Design the front door of a cabinet that holds pumps and a solvent tank.

- Opening: 477.6 wide, 470 high. Datum: its right edge and the frame's front face.
- Hinge: two stepped screws, one from the rail above and one from below, 16.5 from the right edge and 9 behind the front face. Their plain shank is 6 across and 5 long, with a 10 mm head inside the door. A 2.4 mm washer carries the door at the bottom.
- Left side: a fixed strip, 30 wide, whose face lies 18.2 behind the front. The door shuts against it.
- Latch: flush type, body 21.6 x 69.6 with 6 mm corners, face 27 x 86. Its cam reaches 32 sideways and grips behind the strip.
- Earth: a wire from the frame, with an M4 ring lug, ends on a stud inside the door.
- Loads: its own weight and a hand's pull.
- Splashes of resin and solvent.
- 200 a year.

A flat sheet of this size would flutter and show its cut edge. I bend DC01, 1.2 mm thick, into a shallow pan of 472.6 x 465 with flanges 18 deep. That leaves 2.5 mm all round, and the flanges stop 0.2 short of the strip.

The top and bottom flanges also make the hinge. Each has a 6.4 mm hole, 14 from the door's edge and 9 behind its face, so no hinge shows. The bend helps the swing: with its 2.4 mm outer radius the front corner sweeps 15.8 mm about the pivot, inside the 16.5 available. A sharp corner would sweep 16.6 and rub.

The latch window is 22 x 70, centred 45 from the free edge. The cam's tip then stands 13 from that edge and overlaps the strip by 14.5.

The flanges end short of the corners, so the brake can fold all four without a corner weld. Powder coat protects the steel. Coat and washer would leave the door without a sure earth, so an M4 x 12 steel stud is welded on inside before the coat, and masked. It stands 61.3 from the hinge edge and 140 below the door's middle. It is a bought part, and the model leaves it out.

The model, in FreeCAD:

```python
"""Cabinet door. The origin is the middle of its outer face: x toward the hinge, y down, z into the cabinet."""

import math

import FreeCAD as App
import Part
from FreeCAD import Vector

FRONT = Vector(0, -1, 0)
REAR = Vector(0, 1, 0)
XY = App.Rotation()
XZ = App.Rotation(Vector(1, 0, 0), 90)
YZ = App.Rotation(Vector(1, 1, 1), 120)
TUBE = 40
SKIN = 1.2
DOOR_T = 1.2
DOOR_DEEP = 18
DOOR_GAP = 2.5
PIVOT_IN = 14
PIVOT_BACK = 9
PIVOT_D = 6
LATCH_CUT = (22, 70)
FINGER_NOTCH, FINGER_AT = (80, 12), 120  # for a door without a latch, in its edge flange; not cut here
CAB_W = 560
CAB_LOW = 80
CAB_BROW = 630
CAB_OPEN = CAB_W - 2 * SKIN - 2 * TUBE
CAB_DOOR = (CAB_OPEN - 2 * DOOR_GAP, CAB_BROW - CAB_LOW - 2 * TUBE - 2 * DOOR_GAP)
CAB_LATCH_IN = 45


def drill(shape, d, depth, point, face):
    """A hole from a point on a face that looks the given way."""
    return shape.cut(Part.makeCylinder(d / 2, depth, point, -face))


def outline(points, plane=XY, offset=0):
    """A closed figure; a third number rounds that corner."""
    corners = [plane.multVec(Vector(p[0], p[1], offset)) for p in points]
    bends = []
    for i, p in enumerate(corners):
        r = points[i][2] if len(points[i]) > 2 else 0
        if not r:
            bends.append((p, p, []))
            continue
        u = (corners[i - 1] - p).normalize()
        v = (corners[(i + 1) % len(corners)] - p).normalize()
        half = u.getAngle(v) / 2
        start = p + u * (r / math.tan(half))
        end = p + v * (r / math.tan(half))
        middle = p + (u + v).normalize() * (r / math.sin(half) - r)
        bends.append((start, end, [Part.Arc(start, middle, end).toShape()]))
    edges = []
    for (_, end, arc), (start, _, _) in zip(bends, bends[1:] + bends[:1]):
        edges += arc + [Part.LineSegment(end, start).toShape()]
    return Part.Face(Part.Wire(edges))


def panel(w, h, r=0, x=0, y=0, plane=XY, offset=0):
    points = [(x + a * w / 2, y + b * h / 2, r) for a, b in ((-1, -1), (1, -1), (1, 1), (-1, 1))]
    return outline(points, plane, offset)


def folded(across, deep, t, r, plane, offset):
    """Section of sheet bent up at both sides, with the inside radius r at each bend."""
    a = across / 2
    near = [(-a, deep), (-a, 0, r + t), (a, 0, r + t), (a, deep)]
    far = [(a - t, deep), (a - t, t, r), (t - a, t, r), (t - a, deep)]
    return outline(near + far, plane, offset)


def pan(w, h, deep, t):
    """Sheet with four flanges: its face lies on z = 0 and the flanges stand up from it."""
    sheets = []
    for plane, across, along in ((XZ, w, h), (YZ, h, w)):
        length = along - 4 * t
        section = folded(across, deep, t, t, plane, -length / 2)
        sheets.append(section.extrude(plane.multVec(Vector(0, 0, length))))
    return sheets[0].fuse(sheets[1]).removeSplitter()


def door(w, h, latch_in=None):
    """A shallow pan that hinges at +x."""
    leaf = pan(w, h, DOOR_DEEP, DOOR_T)
    for way in (FRONT, REAR):
        leaf = drill(leaf, PIVOT_D + 0.4, DOOR_T, Vector(w / 2 - PIVOT_IN, way.y * h / 2, PIVOT_BACK), way)
    if latch_in:
        opening = panel(*LATCH_CUT, 6, latch_in - w / 2, 0).extrude(Vector(0, 0, DOOR_T))
    else:
        notch = panel(FINGER_NOTCH[0], 2 * FINGER_NOTCH[1], 6, FINGER_AT, DOOR_DEEP, YZ, -w / 2)
        opening = notch.extrude(Vector(DOOR_T, 0, 0))
    return leaf.cut(opening)


result = door(*CAB_DOOR, CAB_LATCH_IN)
Part.show(result)
```
